- Near the end of a plate carrier's outward stroke, this fixed part swings a sprung lever aside, so that a microplate lies free for a robot.
- Datum: x = 0 on the line of the two screw holes, positive to the right; y from the cabinet's front; z = 0 at the chamber's ceiling.
- Ceiling: 6 mm aluminium under a 2 mm bracket, with 3.4 mm holes through both at y = 25 and 37. It is free behind y = 19.
- Lever's pin: 3 mm steel, upright, tip at z = -24.5. It comes from the rear at x = 2.5 with a plate aboard, or -0.5 without, and must stop at x = 5.2, y = 27.
- The pin presses toward -x with up to 2.9 N, and slides dry.
- The carrier's arm passes at x = -4.5, below z = -22. Apart from the pin, all else on it up to x = 7 stays below z = -34.
- Chamber at 40 C; 400 a year.

The pin has to be pushed 2.7 mm to the right, without grease in an optical chamber. Acetal slides well on steel and is easily milled at 400 a year.

A ramp 14.5 mm long, at about 25 degrees, does the pushing. It starts at x = -2.9. In an empty carrier the pin's left side lies at x = -2.0, so the ramp still catches it on the proper side. A straight face follows, and the pin stops 1.5 mm along it, so a small error in the stroke doesn't change the opening.

The blade hangs 30 mm down. That overlaps the pin by 5.5 mm and stays 4 mm above the parts that pass beneath. Its left side is at x = -3.5, 1 mm from the passing arm.

At the rear screw the ramp has thinned the blade to 3.3 mm, too little for a 4 mm brass insert. So the top 12 mm is a foot 10 mm wide, which leaves 3 mm on each side of both inserts.

The model, in CadQuery:

```python
"""Cam. Its ramp begins beyond the place to which the pin swings in an empty carrier."""

import math

import cadquery as cq

PIVOT = (-168, -25)
TAIL = (-170, 27)
PUSHER_SWING = 3
CAM_X, CAM_HOLES, CAM_FOOT, CAM_H = -172.5, (25, 37), 12, 30

swing = math.radians(PUSHER_SWING)  # held open by the cam
tail_x = PIVOT[0] + (TAIL[0] - PIVOT[0]) * math.cos(swing) + (TAIL[1] - PIVOT[1]) * math.sin(swing)

face = tail_x - 1.5 - CAM_X
cam = (
    cq.Workplane("XY")
    .moveTo(0, 31)
    .rect(10, 24)
    .extrude(-CAM_FOOT)
    .polyline([(-3.5, 19), (face, 19), (face, TAIL[1] + 1.5), (-2.9, 43), (-3.5, 43)])
    .close()
    .extrude(-CAM_H)
    .pushPoints([(0, y) for y in CAM_HOLES])
    .circle(4 / 2)
    .cutBlind(-8)  # for brass inserts
)

result = cam
```
